- A pump's cast frame has an opening over the shaft coupling. This part closes it and comes off for coupling service.
- Datum: the frame's rear face and shaft axis; z towards the motor, angles anticlockwise from the right, seen from the motor.
- The opening is centred at 126°. Its seat is at z 7 in a flange 14 mm thick and 300 mm across, in a pocket 82 mm wide, with M5 threads at radius 130, 112° and 140°.
- The frame's cone falls from radius 118 at z 16 to 95 at z 59. Slots 7.5 mm wide, every 8°, let cooling air out towards the motor; that pattern should continue here.
- An 8 mm screw head at radius 143.5, 135°, just below the seat, must stay reachable.
- Inside, a 55 mm coupling turns at 1,425 rpm, and with it a fan 196 mm across, its blades from z 15 to 31. Fingers must stay out.
- Handling loads only; 5 to 40 °C room.
- 1,000 a year.

This is a missing piece of a cast cone, so I cast it too: A356 from a gravity die, machined on the seat and holes, then powder coated. Outside it follows the frame's flange and cone.

Its flange is 7 mm thick and fills the pocket from z 7 to 14, flush with the frame. About 0.5 mm of room each side lets it drop in over cast and painted edges.

Five slots, at most 6 mm wide and 8° apart, continue the air outlet. At the frame's 7.5 mm they would not keep fingers out: the fan's blades pass 11 mm under the outer face, where draft would leave the slots still 6.7 mm wide, and ISO 13857 asks for 20 mm behind slots of over 6 and up to 8 mm. Up to 6 mm, 10 mm is enough. The frame's own slots fall short in the same way, so I ask its designer to bring them down from 7.5 to 6 mm too; until then the fan is not safely guarded beside the cover. With both changed, the air outlet loses about a fifth of its area. The slots run out at the motor end, so the die can form them along the axis. The bars between them are cut off at z 51.5, where they are still nearly 3 mm thick, instead of running out to a feather edge.

Two M5 screws hold it, in counterbores that leave 3 mm under the heads. A 9 mm hole leaves the 8 mm screw head reachable with the cover on.

The part in build123d (millimetres):

```python
"""Coupling cover."""

from math import cos, hypot, radians, sin, tan
from build123d import *

STOCK = 1
DRAFT = 1
RIB_DRAFT = 2
CUT = Mode.SUBTRACT
CLEAR = {4: 4.5, 5: 5.5, 6: 6.6, 8: 9, 10: 11}
COUNTERBORE = {4: 7.5, 4.2: 9, 5: 10, 6: 14, 8: 15}
FRAME_R, FLANGE_T, CONE_R, NECK_R, NECK_FOOT, NECK_Z, FRAME_L, CONE_WALL, END_WALL = 150, 14, 119, 95, 42, 59, 82, 7, 8
SLOT_W, SLOT_R, SLOT_FOOT, SLOT_STEP = 6, 111, 28.5, 8  # any wider, and fingers reach the fan
COVER_ANGLE, COVER_W, COVER_SEAT, COVER_TOP, COVER_GAP = 126, 82, 7, 51.5, 0.6
COVER_SLOTS = [COVER_ANGLE + k * SLOT_STEP for k in range(-2, 3)]
COVER_SCREW_SEAT = 10
COWL_SCREW_R = 143.5


def polar(r, angle, centre=(0, 0)):
    return centre[0] + r * cos(radians(angle)), centre[1] + r * sin(radians(angle))


def ring_of(r, count, first=0):
    return [polar(r, first + k * 360 / count) for k in range(count)]


def corners(width, height, centre=(0, 0)):
    return [(centre[0] + i * width / 2, centre[1] + j * height / 2) for i, j in ((1, 1), (-1, 1), (-1, -1), (1, -1))]


COWL_SCREWS = ring_of(COWL_SCREW_R, 4, 45)
COVER_SCREWS = [polar(130, COVER_ANGLE + side * 14) for side in (-1, 1)]


def arc(centre, r, start, end):
    """Steps (x, y, radius) of a quarter turn at most; a positive radius turns left."""
    n = -int(-abs(end - start) // 90)
    return [(*polar(r, start + (end - start) * k / n, centre), r if end > start else -r) for k in range(1, n + 1)]


def spoke(start, end, width, angle, centre=(0, 0)):
    """A radial strip with round ends."""
    inner, outer, r = polar(start + width / 2, angle, centre), polar(end - width / 2, angle, centre), width / 2
    return [polar(r, angle - 90, outer), *arc(outer, r, angle - 90, angle + 90), polar(r, angle + 90, inner), *arc(inner, r, angle + 90, angle + 270)]


def profile(outline, plane=Plane.XY):
    with BuildSketch(plane) as sketch:
        with BuildLine():
            for a, b in zip(outline, [*outline[1:], outline[0]]):
                if len(b) == 3:
                    RadiusArc(a[:2], b[:2], -b[2])
                elif hypot(b[0] - a[0], b[1] - a[1]) > 1e-6:
                    Line(a[:2], b)
        make_face()
    return sketch.sketch


def prism(outline, z0, z1, taper=0):
    """An outline extruded from z0 to z1, narrowing by its draft."""
    with BuildPart() as part:
        extrude(profile(outline, Plane.XY.offset(z0)), z1 - z0, dir=(0, 0, 1))
        if taper:
            draft(part.faces().filter_by(Axis.Z, reverse=True), Plane.XY.offset(z0), taper if z1 > z0 else -taper)
    return part.part


def turned(outline):
    with BuildPart() as part:
        revolve(profile(outline, Plane.XZ), Axis.Z)
    return part.part


def boss(r, z0, z1, taper=RIB_DRAFT):
    return turned([(0, z0), (r, z0), (r - abs(z1 - z0) * tan(radians(taper)), z1), (0, z1)])


def rod(d, z0, z1, places=((0, 0),), mode=Mode.ADD, on=Location()):
    with Locations(*[on * Pos(x, y, (z0 + z1) / 2) for x, y in places]):
        Cylinder(d / 2, abs(z1 - z0), mode=mode)


def hole(d, z0, z1, places=((0, 0),), on=Location()):
    rod(d, z0, z1, places, CUT, on)


def frame_outside():
    return turned([(0, -STOCK), (FRAME_R, -STOCK), (FRAME_R - 0.3, FLANGE_T - 1.5), (FRAME_R - 1.8, FLANGE_T, 1.55), (CONE_R + 2, FLANGE_T), (CONE_R - 1, FLANGE_T + 1.8, -3.4),
                   (NECK_R, NECK_Z), (NECK_R - 1, FRAME_L - 3), (NECK_R - 5, FRAME_L + STOCK, 4.3), (0, FRAME_L + STOCK)])


def frame_inside():
    return turned([(0, -STOCK), (CONE_R - CONE_WALL + 1, -STOCK), (CONE_R - CONE_WALL, FLANGE_T), (NECK_R + 2, NECK_FOOT), (NECK_R - CONE_WALL + 0.5, NECK_FOOT + 1),
                   (NECK_R - CONE_WALL - 0.5, FRAME_L - END_WALL - 5), (NECK_R - CONE_WALL - 4.5, FRAME_L - END_WALL - STOCK, 4.3), (0, FRAME_L - END_WALL - STOCK)])


def vents(angles):
    """Slots through the cone, drawn along the axis and cut off square at the neck."""
    with BuildPart() as vent:
        add([prism(spoke(80, r, SLOT_W, 0), NECK_Z + 1, z, DRAFT) for r, z in ((SLOT_R, SLOT_FOOT), (SLOT_R - 3, FLANGE_T))])
        add(boss(NECK_R + 1.5, 0, FRAME_L, DRAFT), mode=CUT)
    return [vent.part.rotate(Axis.Z, a) for a in angles]


def cover_window(gap, floor):
    with BuildPart() as window:
        add(prism(corners(100, COVER_W + 2 - 2 * gap, (110, 0)), NECK_Z + 1, floor, DRAFT).rotate(Axis.Z, COVER_ANGLE))
        add(boss(NECK_R + 1.5 + gap, 0, FRAME_L, DRAFT), mode=CUT)
    return window.part


def coupling_cover_casting():
    with BuildPart() as cover:
        add(frame_outside())
        add(frame_inside(), mode=CUT)
        add(cover_window(COVER_GAP, COVER_SEAT - STOCK), mode=Mode.INTERSECT)
        add(vents(COVER_SLOTS), mode=CUT)
        hole(400, COVER_TOP, FRAME_L)  # blunt ends on the bars
    return cover.part


with BuildPart() as cover:
    add(coupling_cover_casting())
    hole(400, 0, COVER_SEAT)
    hole(CLEAR[5], 0, FLANGE_T, COVER_SCREWS)
    hole(COUNTERBORE[5], COVER_SCREW_SEAT, FLANGE_T, COVER_SCREWS)
    hole(COUNTERBORE[4.2], 0, FLANGE_T, COWL_SCREWS[1:2])

result = cover.part
```
